A float arm in a fuel tank swings on this part, which joins the arm's 3 mm aluminium rod to a crown gear and turns in a bearing with a 3.5 mm bore, 13.1 mm long. Measured outward from the bearing's arm-side face, the 0.5 mm thick gear lies with its back at 2.1 mm and has a 5.7 mm D-shaped hole, 5.2 mm across the flat, that must stay square to the rod, whose axis crosses at 5.1 mm; at the bearing's other end a washer of 6 x 2.7 x 0.5 mm retains the assembly with 0.1 mm of end play. When the arm hits its stop the rod pushes sideways with about 40 N, no joint may work loose in vibration, and 20,000 are made a year.

All the diameters are coaxial, so I turn the stud from 304 bar in one holding, then cut the gear's flat and the rod's hole together, which keeps them square. Stainless 304 stands the fuel and is soft enough to be riveted, so no joint needs a thread that could loosen.

The journal is 3.45 mm, for 0.05 mm of play. The stop's 40 N acts 5 mm from it and bends it at about 50 MPa, which is low for this steel. It is 13.2 mm long, 0.1 mm more than the bearing, and that sets the end play between a 4.4 mm shoulder and the washer. A hollow 2.6 mm tenon is rolled over the washer to 4 mm.

The gear sits on a flatted 5.6 mm seat whose rim is staked over it. The 7 mm head leaves only 0.7 mm outside the rod's hole, thin enough for a ball punch to dent it into the rod.

The model, in FreeCAD:

```python
"""Cross stud. Its head is dented into the rod, its seat is staked over the crown gear, and its hollow tenon is rolled over the washer.

The bearing's arm-side face lies at z = -4.9, and the arm lies beyond it toward -z.
"""

import math

import FreeCAD as App
import Part
from FreeCAD import Vector

CROWN_T = 0.5
CROWN_Z = -7
HUB_Z = -4
BEARING_TOP = 8.2
BEARING_FLANGE_T = 0.9
JOURNAL_D, TENON_D, THRUST_D, STUD_HEAD_D, STUD_HEAD_H, END_PLAY = 3.45, 2.6, 4.4, 7, 5.2, 0.1
GEAR_SEAT_D, GEAR_SEAT_FLAT, GEAR_SEAT_H, BURR = 5.6, 5.1, 1, 0.3  # its flat keys the crown gear, and its rim is staked over it
RIVET_D, RIVET_HOLE, RIVET_L = 4, 1.6, 1.5  # so much of the hollow tenon is rolled over the washer
STUD_WASHER = (6, 2.7, 0.5)  # ISO 7089 M2.5
ROD_D = 3
ROD_Z = -10
PUNCH_R = 1.5
DENT = 0.4
BEARING_Z = HUB_Z - BEARING_FLANGE_T
TENON_Z = BEARING_TOP + STUD_WASHER[2]
STUD_Z = CROWN_Z - STUD_HEAD_H
PUNCH_Z = STUD_Z + DENT - PUNCH_R
BULGE_R = PUNCH_R + ROD_Z - ROD_D / 2 - STUD_Z


def d_section(z, diameter, across, play=0):
    """A round with a flat toward +y, grown by the play of what sits on it."""
    radius = (diameter + play) / 2
    flat = across - diameter / 2 + play / 2
    x = math.sqrt(radius**2 - flat**2)
    start, end = Vector(-x, flat, z), Vector(x, flat, z)
    arc = Part.Arc(start, Vector(0, -radius, z), end).toShape()
    return Part.Face(Part.Wire([arc, Part.makeLine(end, start)]))


staked = True

top = TENON_Z if staked else TENON_Z + RIVET_L
thrust_top = BEARING_Z - END_PLAY
stud = Part.makeCylinder(STUD_HEAD_D / 2, STUD_HEAD_H, Vector(0, 0, STUD_Z)).multiFuse(
    [
        Part.makeCylinder(THRUST_D / 2, thrust_top - CROWN_Z, Vector(0, 0, CROWN_Z)),
        Part.makeCylinder(JOURNAL_D / 2, BEARING_TOP - thrust_top, Vector(0, 0, thrust_top)),
        Part.makeCylinder(TENON_D / 2, top - BEARING_TOP, Vector(0, 0, BEARING_TOP)),
    ]
)
seat_h = CROWN_T if staked else GEAR_SEAT_H
stud = stud.fuse(d_section(CROWN_Z, GEAR_SEAT_D, GEAR_SEAT_FLAT).extrude(Vector(0, 0, seat_h)))
stud = stud.cut(Part.makeCylinder(ROD_D / 2, 2 * STUD_HEAD_D, Vector(0, -STUD_HEAD_D, ROD_Z), Vector(0, 1, 0)))
hole = Part.makePolygon(
    [
        Vector(0, 0, TENON_Z - 0.3 * RIVET_HOLE),
        Vector(RIVET_HOLE / 2, 0, TENON_Z),
        Vector(RIVET_HOLE / 2, 0, TENON_Z + RIVET_L),
        Vector(0, 0, TENON_Z + RIVET_L),
        Vector(0, 0, TENON_Z - 0.3 * RIVET_HOLE),
    ]
)
stud = stud.cut(Part.Face(hole).revolve(Vector(0, 0, 0), Vector(0, 0, 1), 360))
if staked:
    burr = d_section(CROWN_Z + CROWN_T, GEAR_SEAT_D, GEAR_SEAT_FLAT, 2 * BURR)
    stud = stud.fuse(burr.extrude(Vector(0, 0, BURR)))
    inner, outer = Vector(RIVET_HOLE / 2, 0, TENON_Z), Vector(RIVET_D / 2, 0, TENON_Z)
    crest = Vector((RIVET_D + RIVET_HOLE) / 4, 0, TENON_Z + (RIVET_D - RIVET_HOLE) / 4)
    roll = Part.Wire([Part.Arc(inner, crest, outer).toShape(), Part.makeLine(outer, inner)])
    stud = stud.fuse(Part.Face(roll).revolve(Vector(0, 0, 0), Vector(0, 0, 1), 360))
    punch = Vector(0, 0, PUNCH_Z)
    stud = stud.fuse(Part.makeSphere(BULGE_R, punch)).cut(Part.makeSphere(PUNCH_R, punch))
    stud = stud.cut(
        Part.makeBox(
            2 * STUD_HEAD_D,
            2 * STUD_HEAD_D,
            2 * BULGE_R,
            Vector(-STUD_HEAD_D, -STUD_HEAD_D, STUD_Z - 2 * BULGE_R),
        )
    )

result = stud.removeSplitter()
Part.show(result)
```
